- Links the battery breaker to the battery contactor in a -48 V power unit.
- Datum: x forward from the case's rear face, y from the centre line, z from the contactor terminal's top face.
- Contactor: M5 thread at x 153, y 198.
- Breaker: clamp pocket in its side face at y 185, centred on x 275.2; 12.4 wide, 9 deep, from z 0 to 3. It opens toward +y.
- The case's earthed side wall has its inner face at y 218.8; near x 224 a cable-tie bridge on it reaches in to y 216.1.
- A small fuse on an M3 ring tag must be attached between the two, to supply the controller.
- Carries 121 A while the battery feeds the full load, in air of about 60 °C.
- Make 2,000 a year.

Both ends lie at one height, so a flat L does the job: 3 mm copper, punched and tin plated, with nothing to bend.

- The long leg is 18 mm wide. At its 6 mm bolt hole 36 mm² remain, so 121 A gives 3.4 A/mm².
- The short arm is 12 mm wide to suit the breaker's pocket, with 0.2 mm each side. That is again 36 mm², so neither end is the weaker one.
- The arm goes 8 mm into the 9 mm pocket. The bar slides in from the side, and the contactor screw then fixes it.
- Its outer edge is at y 207, which keeps 9.1 mm from the earthed bridge on the wall.
- An M3 thread is tapped straight into the bar at x 180 for the fuse's tag. Three millimetres of copper give six turns, so no nut has to be held underneath.

The part in FreeCAD (millimetres):

```python
"""Battery busbar."""

import FreeCAD as App
import Part
from FreeCAD import Vector

DEPTH = 310
T = 1.2
FRONT = DEPTH + T
CLAMP_DEPTH = 8
BAR_W = 18
BAR_T = 3
BAR_HOLE = 6
WIDE_FINGER = 12
SHUNT_X = 153
BLADE_Y = (164, 198)
FEED_TAG = (180, BLADE_Y[1])
MCB_Y = 145
MCB_L = 80
MCB_CLAMP = 36


def span(width, middle=0):
    return middle - width / 2, middle + width / 2


x, y = FRONT - MCB_CLAMP, BLADE_Y[1]
left = SHUNT_X - BAR_W / 2
back, front = span(BAR_W, y)
finger_left, right = span(WIDE_FINGER, x)
finger_end = MCB_Y + MCB_L / 2 - CLAMP_DEPTH

outline = Part.makePolygon(
    [
        Vector(left, back, 0),
        Vector(finger_left, back, 0),
        Vector(finger_left, finger_end, 0),
        Vector(right, finger_end, 0),
        Vector(right, front, 0),
        Vector(left, front, 0),
        Vector(left, back, 0),
    ]
)
bar = Part.Face(outline).extrude(Vector(0, 0, BAR_T))
bar = bar.cut(Part.makeCylinder(BAR_HOLE / 2, BAR_T, Vector(SHUNT_X, y, 0)))
bar = bar.cut(
    Part.makeCylinder(3 / 2, BAR_T, Vector(*FEED_TAG, 0))
)  # tapped for the controller's battery feed

result = bar
Part.show(result)
```
